Microplates of 127.76 x 85.48 mm, with corners of R1.6 or more, are dropped into a nest on the tray of a reagent dispenser, and this fence guides their front right corner. Taking the middle of the nest's floor as datum (x back, y left), it needs a front wall at x -43.1 mm, on which the plate's front edge rests under a light sprung push, and a side wall at y -64.2 mm, which leaves 0.6 mm of play along the plate. It stands on a flat 1 mm tray and 4 mm frame that end at x -49.5 and y -72.5, is held from below by two 2.2 x 9.5 mm tapping screws through their 2.5 mm holes at x -46.3, y -44 and x -12, y -68.3, must leave the front free for fingers from y -35 to the left, the rear right corner free for the pusher behind x 35, and nozzles room from 16 mm above the floor, and is wiped with 70% ethanol; the yearly need is 300.

The plate rests on the front wall and only passes the side wall on its way down, so an L-shaped piece is enough. It is milled from black acetal, which lets the plate slide and stands ethanol. 

The front arm is 6.4 mm wide and ends at y -38, 3 mm short of the finger space. It touches the plate's front edge near its end, far from the middle, which helps to keep the plate square. The side arm is 8.3 mm wide and ends at x -3, well clear of the pusher.

A 4 mm circle relieves the inner corner. Without it, a 4 mm cutter would leave R2 there, and a plate with R1.6 corners, pushed in there, would touch the curve before the walls. The fence is 6.5 mm high, with a 0.8 mm bevel that leads the plate in. Two 1.7 mm pilot holes from below stop short of the top, which stays closed for wiping.

The part in build123d (millimetres):

```python
"""Near fence."""

from build123d import *

UP = (0, 0, 1)
DOWN = (0, 0, -1)
CUT = Mode.SUBTRACT
pilot_d = 1.7  # for 2.2 tapping screws
nest = (86.2, 128.4)
tray_x = (-49.5, 57)
tray_half = 72.5
tray_t = 1
frame_t = 4
grip_notch = (12, 23, 35)
fence_h = 6.5
lead_in = 0.8
under = -tray_t - frame_t
fence_screws = {"far": [(-46.3, 46), (0, 68.3), (46.5, 34)], "near": [(-46.3, -44), (-12, -68.3)], "rear": [(46.5, -21), (46.5, -33)]}


def at(point, out=UP, across=None):
    """The place at a point whose z axis points out."""
    return Plane(origin=point, x_dir=across, z_dir=out).location


def holes(places, d, deep, home=Location()):
    """Holes that go in against each place's z axis; home is where the piece stands among those places."""
    add([Solid.make_cylinder(d / 2, deep, Plane(home.inverse() * p).offset(-deep)) for p in places], mode=CUT)


def fence_places(*names):
    return [at((x, y, under), DOWN) for name in names or fence_screws for x, y in fence_screws[name]]


def fence(name, outline, relieved=()):
    with BuildPart() as piece:
        with BuildSketch() as plan:
            Polygon(*outline, align=None)
            if relieved:
                with Locations(*relieved):
                    Circle(2, mode=CUT)
        extrude(amount=fence_h)
        chamfer(piece.edges().group_by(Axis.Z)[-1], lead_in)
        holes(fence_places(name), pilot_d, 10.1)
    return piece.part


x, y, end = nest[0] / 2, nest[1] / 2, grip_notch[2] + 3

result = fence("near", [(tray_x[0], -tray_half), (-3, -tray_half), (-3, -y), (-x, -y), (-x, -end), (tray_x[0], -end)], [(1 - x, 1 - y)])
```
